This is the back wall of a machine's hood, with a window through which the mechanism can be watched. Measure from the middle of its bottom edge, on the outer face; seen from outside, x runs to the left, and z runs upward.

- The two side walls are steel sheet. Their rear returns end at x = ±585, flush with the outer face, and are to be joined to this wall permanently.
- The hood is 460 mm high.
- The lid's skirt slides down against the inner face and reaches z = 404.
- The pane, 698 × 370 mm, lies against the inner face with its centre at z = 188. It hangs on six 4 mm studs at x = 0 and ±333, z = 11 and 365.
- An earth wire from the lid comes down at x = 525 and needs a 5 mm stud below the skirt.

The wall bears the pane and its clamping frame, about 1.4 kg. Make 150 a year.

The wall closes a flat opening between two returns, so it stays a flat sheet: 1,170 × 460 mm, laser-cut from 1.9 mm DC01. The side walls are steel too, so the vertical seams can be welded and the hood powder-coated as one.

The window is 666 × 338 mm. The pane then laps it by 16 mm all round, and the studs stand midway in the top and bottom laps. Corners of 4 mm radius avoid sharp notches. Below the window 19 mm of sheet remains, enough for the lower row of studs.

The studs are pressed into plain laser-cut holes, 4 mm for the pane and 5 mm for earth, so no screw heads show outside. The earth stud sits at z = 334, 70 mm below the skirt, where a nut can be turned with the lid on.

CAD program (build123d, mm):

```python
"""Hood rear."""

from build123d import *

UP = (0, 0, 1)
LEFT = (-1, 0, 0)
RIGHT = (1, 0, 0)
FRONT = (0, -1, 0)
REAR = (0, 1, 0)
SIDES = (-1, 1)
CUT = Mode.SUBTRACT
SKIN = 1.9
WIDTH = 1250
DEPTH = 900
WAIST_Z = 810
LID_Z = 1270
REAR_RETURN = 40
KNEE_Y = 350
HALF = WIDTH / 2
LID_SKIRT_Z = 1214
REAR_WINDOW, REAR_WINDOW_Z, WINDOW_LAP = (666, 338), 998, 16
SIDE_WINDOW, SIDE_WINDOW_Y, SIDE_WINDOW_Z = (600, 290), 480, 1008
DOOR_Z = 445
MULLION_Y = 452
HINGE_OUT = 6.5
HINGE_LEAF = 4
HINGE_REACH = 331
PANE_STUD_D = 4
EARTH_STUD_D = 5
HOOD_EARTH_X = 525
TUBE = 60
FRAME_Y = KNEE_Y + SKIN


def facing(way, x, y, z):
    """A place whose z axis points the given level way, with its y axis upward."""
    return Plane((x, y, z), x_dir=Vector(UP).cross(Vector(way)), z_dir=way).location


def pair(distance, middle=0):
    return (middle - distance / 2, middle + distance / 2)


def row(count, pitch, middle=0):
    return [middle + pitch * (k - (count - 1) / 2) for k in range(count)]


def grid(*axes):
    """Every combination of the given coordinates; each is one number or several."""
    points = [()]
    for values in axes:
        points = [(*p, v) for p in points for v in (values if isinstance(values, (tuple, list)) else [values])]
    return points


HERE = Location()
HOOD_REAR_AT = Pos(0, DEPTH, WAIST_Z)
DOOR_AT = [Plane((s * (HALF + HINGE_OUT), MULLION_Y + e * HINGE_REACH, DOOR_Z), x_dir=(s, 0, 0), z_dir=(0, 0, -s * e)).location for s, e in grid(SIDES, SIDES)]
SIDE_PANE_AT = [facing((-s, 0, 0), s * (HALF - SKIN), SIDE_WINDOW_Y, SIDE_WINDOW_Z) for s in SIDES]
REAR_PANE_AT = facing(FRONT, 0, DEPTH - SKIN, REAR_WINDOW_Z)
PANE_STUD_AT = [pane * Pos(p) for pane, (width, height) in zip((*SIDE_PANE_AT, REAR_PANE_AT), (SIDE_WINDOW, SIDE_WINDOW, REAR_WINDOW)) for p in grid(row(3, width / 2), pair(height + WINDOW_LAP), 0)]
BACKPLATE_Y = FRAME_Y + TUBE + SKIN
MAINS_ROW_Z = 300
DIN_RAIL_AT, MAINS_FILTER_AT, EARTH_AT = (facing(REAR, x, BACKPLATE_Y, MAINS_ROW_Z) for x in (200, -40, 415))
EARTH_STUD_AT = [EARTH_AT, facing(FRONT, HOOD_EARTH_X, DEPTH - SKIN, LID_SKIRT_Z - 70), facing(FRONT, HOOD_EARTH_X, DEPTH - 2 * SKIN, LID_SKIRT_Z + 30),
                 *[facing((-s, 0, 0), s * (HALF - SKIN), MULLION_Y + e * HINGE_REACH, DOOR_Z + 80) for s, e in grid(SIDES, SIDES)],
                 *[door * facing(LEFT, -HINGE_LEAF - SKIN, 60, 0) for door in DOOR_AT]]


def extent(size):
    """From and to: a single size lies about zero."""
    return tuple(sorted(size)) if isinstance(size, tuple) else pair(size)


def oblongs(width, height, radius=0, centres=((0, 0),)):
    with BuildSketch() as sketch:
        with Locations(*centres):
            if radius == 0:
                Rectangle(width, height)
            elif 2 * radius == min(width, height):
                SlotOverall(max(width, height), 2 * radius, rotation=90 * (height > width))
            else:
                RectangleRounded(width, height, radius)
    return sketch.sketch


def prism(axis, sketch, along, mode=Mode.ADD, at=HERE):
    """Extrudes a sketch along x (drawn in y, z), y (drawn in x, z) or z (drawn in x, y)."""
    plane, way = {"x": (Plane.YZ, RIGHT), "y": (Plane.XZ, REAR), "z": (Plane.XY, UP)}[axis]
    start, end = extent(along)
    extrude(at * Pos(Vector(way) * start) * plane.location * sketch, end - start, dir=(at * Pos(way)).position - at.position, mode=mode)


def block(x, y, z, mode=Mode.ADD):
    runs = [extent(size) for size in (x, y, z)]
    with Locations(tuple(sum(run) / 2 for run in runs)):
        Box(*[end - start for start, end in runs], mode=mode)


def bores(places, diameter, top, bottom):
    with Locations(*[place * Pos(0, 0, (top + bottom) / 2) for place in places]):
        Cylinder(diameter / 2, top - bottom, mode=CUT)


def stud_holes(at, places, d):
    bores([at.inverse() * place for place in places], d, 0, -SKIN)


def window(at, place, size, radius=4):
    """An opening through the sheet of the piece at `at`, about that place."""
    prism("z", oblongs(*size, radius), 4 * SKIN, CUT, at.inverse() * place)


with BuildPart() as wall:
    block(WIDTH - 2 * REAR_RETURN, (0, -SKIN), (0, LID_Z - WAIST_Z))
    window(HOOD_REAR_AT, REAR_PANE_AT, REAR_WINDOW)
    stud_holes(HOOD_REAR_AT, PANE_STUD_AT, PANE_STUD_D)
    stud_holes(HOOD_REAR_AT, EARTH_STUD_AT[1:2], EARTH_STUD_D)

result = wall.part
```
